- Carries a 0.5 kg worm gearmotor and keeps its shaft in line with a screw. Torque reaction up to 1.1 N m.
- All sizes count from the shaft's axis and the gearbox face.
- Gearbox: 13 mm pilot, 1 mm high. Four M4 threads at ±15 mm in height, 35 mm to one side and 13 mm to the other.
- Ahead of it stands a bearing block with two webs, 80 mm apart inside and 6 mm thick. Their ends are 4 mm from the gearbox face.
- A coupling of 20 mm diameter turns on the shaft from 6 mm onward. Its jaws part after 9 mm of draw.
- The gearbox is 36 mm deep. Behind it, 38 mm from the gearbox face, a power supply 30 mm high stands on the floor, held by four M3 screws from underneath.
- Sheet floor 21 mm below the axis, screwed from underneath.
- The motor must come out without disturbing the screw.
- Yearly need: 1,500.

Alignment comes from the bearing block, so the bracket registers on its webs. It is a plate of 6061, sawn from bar and milled, with a tongue 79.9 mm wide that slides between them with 0.1 mm of play. A shoulder 4 mm thick and 92 mm wide stops against the webs' ends and sets the distance.

The 13 mm bore takes the gearbox's pilot. Ahead of it a 24 mm recess clears the 20 mm coupling by 2 mm all round; a full 8 mm plate with only the pilot bore would touch it.

Four 4.5 mm holes pass the motor's screws. Two M4 threads in the sole, 52 mm apart, hold the bracket to the floor. Bracket and motor draw back together, but not with those two screws out alone: the coupling's jaws need 9 mm to part, and the power supply leaves 2 mm behind the gearbox. The supply has to come out first; the screw stays as it is.

The part in FreeCAD (millimetres):

```python
"""Motor bracket. Its tongue fits between the foot block's webs, and its bore takes the gearbox's pilot.

The origin is on the shaft's axis at the gearbox face; x runs across, y up and z toward the screw, so -ACROSS points down here.
"""

import FreeCAD as App
import Part
from FreeCAD import Vector

SIDES = (-1, 1)  # near side, far side
COVER_WALL = 3
TROUGH_Z = 50
FOOT_H = 4
TRAY_T = 2
TRAY_Z = FOOT_H + TRAY_T
AXIS_Z = 27
SHOULDER_X = 200
BLOCK_H = TROUGH_Z - COVER_WALL - TRAY_Z
YOKE_L, YOKE_Y = 53, (40, 46)  # the foot block's two webs reach back to the motor
THRUST_BEARING = (10, 26, 8)
FOOT_BLOCK_X = SHOULDER_X - 2 * THRUST_BEARING[2]
MOTOR_X, MOTOR_HOLES, MOTOR_PILOT = 127, [(y, z) for y in (-35, 13) for z in (-15, 15)], 13
BRACKET_T, BRACKET_H, BRACKET_RECESS, BRACKET_SCREW_Y, BRACKET_PLAY = 8, 43, 24, 26, 0.1
ACROSS, UP = Vector(0, 1, 0), Vector(0, 0, 1)


def at(x, y, z, up=UP):
    """A place with the piece's z along up."""
    return App.Placement(Vector(x, y, z), App.Rotation(UP, up))


GUIDE_X = FOOT_BLOCK_X - YOKE_L


def turned(profile):
    """A piece revolved about z from (radius, z) corners."""
    points = [Vector(r, 0, z) for r, z in profile]
    face = Part.Face(Part.makePolygon(points + points[:1]))
    return face.revolve(Vector(0, 0, 0), UP, 360)


BLOCK_Y = (TRAY_Z - AXIS_Z, TRAY_Z + BLOCK_H - AXIS_Z)
PITCH = {2: 0.4, 3: 0.5, 4: 0.7, 5: 0.8, 6: 1}
TAP_DEEP = {2: 5, 3: 6, 4: 10, 5: 12}
LEAD_IN = 0.4


def tapped(d, deep=None):
    """A blind tapped hole going down from z = 0: thread, drilled run-out and drill point."""
    deep, core = deep or TAP_DEEP[d], (d - PITCH[d]) / 2
    floor = deep + 3 * PITCH[d]
    return turned([(0, 0), (0, -floor - 0.6 * core), (core, -floor), (core, -deep), (d / 2, -deep), (d / 2, 0)])


def seat(d, deep):
    """A bore going down from z = 0, with its lead-in."""
    return turned([(0, 0), (0, -deep), (d / 2, -deep), (d / 2, -LEAD_IN), (d / 2 + LEAD_IN, 0)])


BRACKET_SHOULDER, BRACKET_TONGUE = GUIDE_X - MOTOR_X, 2 * YOKE_Y[0] - BRACKET_PLAY

flange = Part.makeBox(2 * YOKE_Y[1], BRACKET_H, BRACKET_SHOULDER, Vector(-YOKE_Y[1], BLOCK_Y[0], 0))
tongue = Part.makeBox(BRACKET_TONGUE, BRACKET_H, BRACKET_T, Vector(-BRACKET_TONGUE / 2, BLOCK_Y[0], 0))
bracket = flange.fuse(tongue).removeSplitter()

bracket = bracket.cut(Part.makeCylinder(BRACKET_RECESS / 2, BRACKET_T, Vector(0, 0, BRACKET_SHOULDER)))
bracket = bracket.cut(seat(MOTOR_PILOT, BRACKET_SHOULDER).translated(Vector(0, 0, BRACKET_SHOULDER)))
for x, y in MOTOR_HOLES:
    bracket = bracket.cut(Part.makeCylinder(2.25, BRACKET_T, Vector(x, y, 0)))
for s in SIDES:
    place = at(s * BRACKET_SCREW_Y, BLOCK_Y[0], BRACKET_T / 2, -ACROSS)
    bracket = bracket.cut(tapped(4).transformed(place.toMatrix()))

result = bracket
Part.show(result)
```
